Datum: top face of a base plate, below the tilt axis; x right, y rear, z up.
- Job: the right-hand wall of the box round a belt drive in a dental mill; it also carries the edges of the neighbouring sheets.
- Base: M3 threads at x 164.5, y −45 and 58, screwed from above with the panel in place. The base ends at x 171; the panel may reach 174.
- Folded cover, 0.9 mm thick, laid on last. Its outside runs through (y, z) = (93, 97), (−38, 97), (−57, 38.5), (−57, 0). M3 screws at x 164.5: on top at y −31 and 85, in front at z 7.
- Rear wall: inner face at y 91.5; M3 screws at x 164.5, z 39 and 87. A cable gland's nut, 20 mm across flats, sits inside it at x 154, z 16.
- Shafts turn up to x 162.5.
- Abrasive dust outside. 1,000 a year.

The panel is one flat wall that must offer edges to three neighbours, so I cut it by laser from 1.5 mm DC01 steel and fold a lip along each of its five sides. Paint protects the cut edges. No press tool is needed.

- Each lip reaches 12.5 mm in from the outer face, enough to seat a nut at x 164.5. All bends have a 1.5 mm inside radius.
- The sheet would hold only three turns of an M3 thread, so five 4.2 mm holes take clinch nuts. An M3 clinch nut needs 4.8 mm from its middle to the edge of the sheet. A top lip no longer than its bend would end 3.2 mm from the middle of the hole at y 85 and 3.8 mm from that at y −31, so this lip runs on at both ends, from y −35.8 to 89.8. The added ends keep inside x 168.2, 0.8 mm clear of the bend.
- The lower lip stands on the base and has two 3.4 mm holes. Behind the base, a lip no longer than its bend would end at y 88.2 and leave a hole 3.3 mm wide in front of the rear wall, which would let dust in. So this lip runs on to y 91.2, inside x 168.2. The slit that remains under the rear wall, 1.5 mm high, and the open corner beside it are filled with sealant once the panel is screwed down. The bends also stop short of each other at the panel's other four corners and leave holes to the side, the one at the top rear 3.3 mm square. These are filled too, flush with the lips, and the sealant sets before the cover is laid on.
- The upper lips would cover the foot screws. An 8 mm wide notch in the top lip and a 28 mm long one in the sloping lip let a driver down to them.
- The rear lip is cut away up to z 31 and out to x 166.5, which clears the gland's nut.

The part in CadQuery (millimetres):

```python
"""End panel."""

import math

import cadquery as cq

CLEAR = {2.5: 2.9, 3: 3.4, 4: 4.5}
CLINCH_HOLE = 4.2
NUT_EDGE = 4.8  # least distance from the middle of an M3 clinch nut to the sheet's edge
COVER_T, WALL_T, BEND_R = 0.91, 1.52, 1.5
FOLD = WALL_T + BEND_R
LIP = 12.5
SEAM = 0.3
BASE_Y = (-57, 65)
PANEL_BOLTS = [(164.5, -45), (164.5, 58)]
SIDE_X, SIDE_BACK, SIDE_TOP = (92, 172), 93, 97
SIDE_LINE = [(SIDE_BACK, SIDE_TOP), (-38, SIDE_TOP), (BASE_Y[0], 38.5), (BASE_Y[0], SEAM)]
SIDE_SCREW_X, TOP_SCREW_Y, LOW_SCREW_Z = (99.5, 164.5), (-31, 85), 7
PANEL_SCREW_Z = (39, 87)
DRIVER_X, DRIVER_W, DRIVER_SLOPE = 167.5, 8, (14, 42)  # notches in the end panel's lips, over its foot screws
NUT_ROOM = (166.5, 31)  # corner of its notch round the gland's nut
GLAND_X = 154


def holes(plane, origin, points, d, depth):
    """Holes into a plane, against its normal; along it if depth is negative."""
    return cq.Workplane(plane, origin=origin).pushPoints(points).circle(d / 2).extrude(-depth)


def inset(line, by):
    """The corners of a polyline, moved to its left."""
    corners = [cq.Vector(*p) for p in line]
    ways = [(b - a).normalized() for a, b in zip(corners, corners[1:])]
    normals = [cq.Vector(-w.y, w.x) for w in ways]
    pairs = zip(normals[:1] + normals, normals + normals[-1:])
    moved = [p + (m + n) * (by / (1 + m.dot(n))) for p, (m, n) in zip(corners, pairs)]
    return [(p.x, p.y) for p in moved]


def flange(x, a, b, length):
    """Folds a flange off the edge a to b of a wall whose outer face is at x; the wall lies left of the edge."""
    a, b = cq.Vector(x - FOLD, *a), cq.Vector(x - FOLD, *b)
    along = (b - a).normalized()
    mid = math.sqrt(0.5)
    return (
        cq.Workplane(cq.Plane(a + along * SEAM, along.cross(cq.Vector(1, 0, 0)), along))
        .moveTo(FOLD, length - FOLD)
        .lineTo(FOLD, 0)
        .threePointArc((FOLD * mid, -FOLD * mid), (0, -FOLD))
        .lineTo(0, -BEND_R)
        .threePointArc((BEND_R * mid, -BEND_R * mid), (BEND_R, 0))
        .lineTo(BEND_R, length - FOLD)
        .close()
        .extrude((b - a).Length - 2 * SEAM)
    )


def driver_notch(plane, v, depth):
    """A rounded notch between two limits along the plane's y."""
    return (
        cq.Workplane(plane)
        .center((SIDE_X[0] + DRIVER_X) / 2, sum(v) / 2)
        .rect(DRIVER_X - SIDE_X[0], v[1] - v[0])
        .extrude(depth)
        .edges(cq.selectors.ParallelDirSelector(plane.zDir))
        .fillet(2)
    )


back = SIDE_BACK - WALL_T
screw = SIDE_SCREW_X[1]

# The wall, with lips all round
top, brow, knee, toe = inset(SIDE_LINE, COVER_T + FOLD)
corners = [(back - FOLD, FOLD), (back - FOLD, top[1]), brow, knee, (toe[0], FOLD)]
panel = cq.Workplane("YZ", origin=(SIDE_X[1], 0, 0)).polyline(corners).close().extrude(-WALL_T)
for a, b in zip(corners, corners[1:] + corners[:1]):
    panel = panel.union(flange(SIDE_X[1], a, b, LIP))
panel = panel.union(
    cq.Workplane("XY", origin=(SIDE_X[1] - LIP, BASE_Y[0] + COVER_T, WALL_T))
    .box(LIP - FOLD - 1, WALL_T, FOLD + 1 - WALL_T, centered=False)
)

# The top lip runs on past its nuts, and the lower one to the rear wall; sealant fills the corners
under_cover = SIDE_TOP - COVER_T - WALL_T
for start, end, z in (
    (TOP_SCREW_Y[0] - NUT_EDGE, TOP_SCREW_Y[0], under_cover),
    (TOP_SCREW_Y[1], TOP_SCREW_Y[1] + NUT_EDGE, under_cover),
    (back - FOLD - 1, back - SEAM, 0),
):
    panel = panel.union(
        cq.Workplane("XY", origin=(SIDE_X[1] - LIP, start, z))
        .box(LIP - FOLD - 0.8, end - start, WALL_T, centered=False)
    )

# Screw holes
panel = (
    panel.cut(holes("XY", (0, 0, SIDE_TOP), [(screw, y) for y in TOP_SCREW_Y], CLINCH_HOLE, FOLD))
    .cut(holes("XZ", (0, BASE_Y[0], 0), [(screw, LOW_SCREW_Z)], CLINCH_HOLE, FOLD))
    .cut(holes("XY", (0, 0, WALL_T), PANEL_BOLTS, CLEAR[3], WALL_T))
    .cut(holes("XZ", (0, back, 0), [(screw, z) for z in PANEL_SCREW_Z], CLINCH_HOLE, -WALL_T))
)

# Notches for the gland's nut, clear above the lower lip, and for the screwdriver
panel = panel.cut(
    cq.Workplane("XY", origin=(GLAND_X, back - WALL_T, FOLD))
    .box(NUT_ROOM[0] - GLAND_X, WALL_T, NUT_ROOM[1] - FOLD, centered=False)
)
y = PANEL_BOLTS[1][1]
brow, knee = (cq.Vector(0, *p) for p in SIDE_LINE[1:3])
level = cq.Plane((0, 0, SIDE_TOP), (1, 0, 0), (0, 0, 1))
slope = cq.Plane(brow, (1, 0, 0), cq.Vector(1, 0, 0).cross(knee - brow))
panel = panel.cut(driver_notch(level, (y - DRIVER_W / 2, y + DRIVER_W / 2), -FOLD))
panel = panel.cut(driver_notch(slope, DRIVER_SLOPE, FOLD))

result = panel
```
